- The movable rear edge of a drone's port wing; it steers in roll.
- Datum: the wing's trailing edge, measured forward. The edge is swept 1.33° forward going outboard.
- Opening: 501 mm along the span, with ends parallel to the aircraft's centre plane.
- The wing's closing web stands at 46.3 mm. The outer skin there is 8.9 mm above and 2.6 mm below the trailing edge's middle, and runs straight back to it.
- Hinge: a folded tape at the upper skin, between web and aileron.
- Travel: 22° up, 28° down.
- A 2 mm horn, its foot 16 mm long, is glued in from below, 182 mm from the opening's inboard end and 10 to 26 mm behind the hinge. It drives up to 1.0 N m.
- Light, since mass behind the hinge invites flutter. Outdoor use.
- 150 a year.

Both faces of the wing run straight here and the section doesn't change along the span, so the aileron is a plain prism. That can be sawn from solid cedar, with no moulds and no seam. At about 257 mm² and 498 mm long it weighs near 48 g, and paint keeps moisture out.

The front edge stands 0.6 mm behind the web, and each end has 1.5 mm of gap. The trailing edge is 1.6 mm thick, which a saw can hold and a hand can't easily break.

The hinge is at the top, so the lower front corner swings forward when the aileron goes down. I bevel the front by 32°, which leaves 4° beyond the 28° of travel.

The horn's slot is 2.1 mm wide and 20 mm long, open below. Its floor runs almost parallel to the upper face and leaves about 3 mm of wood over it. The ends are cut 1.33° off square to follow the opening.

CAD program (build123d, mm):

```python
"""Aileron port."""

from collections import namedtuple
from math import atan, atan2, cos, degrees, radians, tan
from build123d import *

SKIN = 0.8
BOND = 0.1
WING_UPPER = [(0, 0), (0.0125, 0.021), (0.05, 0.046), (0.1, 0.065), (0.2, 0.086), (0.3, 0.094), (0.4, 0.0935), (0.5, 0.086), (0.6, 0.0735), (0.72, 0.0535)]
WING_LOWER = [(0, 0), (0.0125, 0.014), (0.05, 0.025), (0.1, 0.0305), (0.2, 0.032), (0.3, 0.0288)]
SYMMETRIC = [(0, 0), (0.0125, 0.0155), (0.05, 0.029), (0.1, 0.038), (0.18, 0.0455), (0.26, 0.0475), (0.34, 0.045)]
LAND = 4
Row = namedtuple("Row", "span nose tail rise thick", defaults=(0, 1))
Panel = namedtuple("Panel", "place upper lower rows flap flap_chord horn")
WING_ROOT, WING_DIHEDRAL, WING_INCIDENCE = (108, 349, 223), 0.85, 1.3
TAIL_ROOT, TAIL_DIHEDRAL = (33, 1034, 250), 31
WING = Panel(Pos(WING_ROOT) * Rot(0, -WING_DIHEDRAL, 0) * Rot(-WING_INCIDENCE, 0, 0), WING_UPPER, WING_LOWER,
             [Row(0, 0, 281), Row(1032, 75, 257), Row(1044, 76.1, 256.7, 0.5), Row(1057, 78, 256.5, 2), Row(1077, 84, 256, 6.5, 0.97), Row(1097, 98, 256, 14, 0.9),
              Row(1112, 116, 256, 22.5, 0.8), Row(1124, 137, 256, 30.5, 0.7), Row(1134, 162, 256, 38, 0.55),
              Row(1140, 186, 255.5, 43, 0.35), Row(1142, 205, 255, 44.7, 0.15)], (518, 1019), 46, 700)
TAIL = Panel(Pos(TAIL_ROOT) * Rot(0, -TAIL_DIHEDRAL, 0), SYMMETRIC, SYMMETRIC,
             [Row(0, 1, 206), Row(266, 99, 238), Row(291, 111, 241), Row(311, 128, 243.5, 0, 0.92), Row(324, 147, 245, 0, 0.75),
              Row(333, 173, 246, 0, 0.5), Row(337, 202, 246.5, 0, 0.15)], (24, 284), 44, 100)  # ruddervators of even chord
FLAP_GAP = 1.5
HINGE_GAP = 0.6
HINGE_BEVEL = 32
HORN_THICK = 2
HORN_FOOT = (10, 26)
HORN_ROOT = 2.5
HORN_SLOT = (20, HORN_THICK + BOND)


def at(place, *point):
    return (place * Pos(*point)).position


OUTBOARD = Rot(0, 90, 0)


def handed(part, side):
    """A port piece as it is (side 1), or its starboard twin (side -1)."""
    return part if side > 0 else part.mirror(Plane.YZ)


def row_at(panel, span):
    """A panel's section between two of its rows."""
    a, b = next(pair for pair in zip(panel.rows, panel.rows[1:]) if span <= pair[1].span)
    return Row(*(p + (q - p) * (span - a.span) / (b.span - a.span) for p, q in zip(a, b)))


def sweep_angle(panel):
    """Of the trailing edge."""
    root, end = panel.rows[:2]
    return degrees(atan2(end.tail - root.tail, end.span))


def flank_slope(panel, side):
    """Of the straight flank, square to the trailing edge."""
    f, h = (panel.upper if side > 0 else panel.lower)[-1]
    return h / (1 - f) / cos(radians(sweep_angle(panel)))


def flank_height(panel, side, ahead):
    """Of the outer skin, so far ahead of the trailing edge."""
    return side * (flank_slope(panel, side) * (ahead - LAND) + SKIN + BOND / 2)


def edge_frame(panel):
    """On the trailing edge behind the horn, with x along that edge."""
    return Pos(panel.horn, row_at(panel, panel.horn).tail, 0) * Rot(0, 0, sweep_angle(panel))


def bay_frame(panel):
    """On the lower skin below the hinge, at the horn, with y aft along that skin."""
    return edge_frame(panel) * Pos(0, -panel.flap_chord, flank_height(panel, -1, panel.flap_chord)) * Rot(degrees(atan(flank_slope(panel, -1))), 0, 0)


PANELS = {"wing": WING, "tail": TAIL}


def flap_section(panel):
    """A control surface across its hinge, in the trailing edge's frame: top front, round the trailing edge, bottom front."""
    front = panel.flap_chord - HINGE_GAP / 2
    top = flank_height(panel, 1, front)
    back = (top - flank_height(panel, -1, front)) * tan(radians(HINGE_BEVEL)) / (1 + flank_slope(panel, -1) * tan(radians(HINGE_BEVEL)))
    return [(-front, top), (0, SKIN), (0, -SKIN), (back - front, flank_height(panel, -1, front - back))]


def flap_ends(panel):
    """Where a control surface's two ends cross its trailing edge."""
    return [(span + way * FLAP_GAP - panel.horn) / cos(radians(sweep_angle(panel))) for span, way in zip(panel.flap, (1, -1))]


def horn_slot(panel):
    """On the floor of the slot that takes the horn's foot; it lies almost parallel to the upper face."""
    corner = at(edge_frame(panel).inverse() * bay_frame(panel), 0, HORN_FOOT[1], HORN_ROOT)
    return Pos(corner) * Rot(-degrees(atan(flank_slope(panel, 1))), 0, 0) * Pos(0, (HORN_FOOT[0] - HORN_FOOT[1]) / 2, BOND)


panel_name = "wing"
side = 1

panel = PANELS[panel_name]
with BuildPart() as flap:
    with BuildSketch(Plane.YZ):
        Polygon(*flap_section(panel)[::-1], align=None)
    extrude(amount=400, both=True)
    for x, keep in zip(flap_ends(panel), (Keep.TOP, Keep.BOTTOM)):
        split(bisect_by=Plane(Pos(x, 0, 0) * Rot(0, 0, -sweep_angle(panel)) * OUTBOARD), keep=keep)
    with BuildSketch(Plane(horn_slot(panel))):
        SlotOverall(*HORN_SLOT, rotation=90)
    extrude(amount=-10, mode=Mode.SUBTRACT)

result = handed(flap.part, side)
```
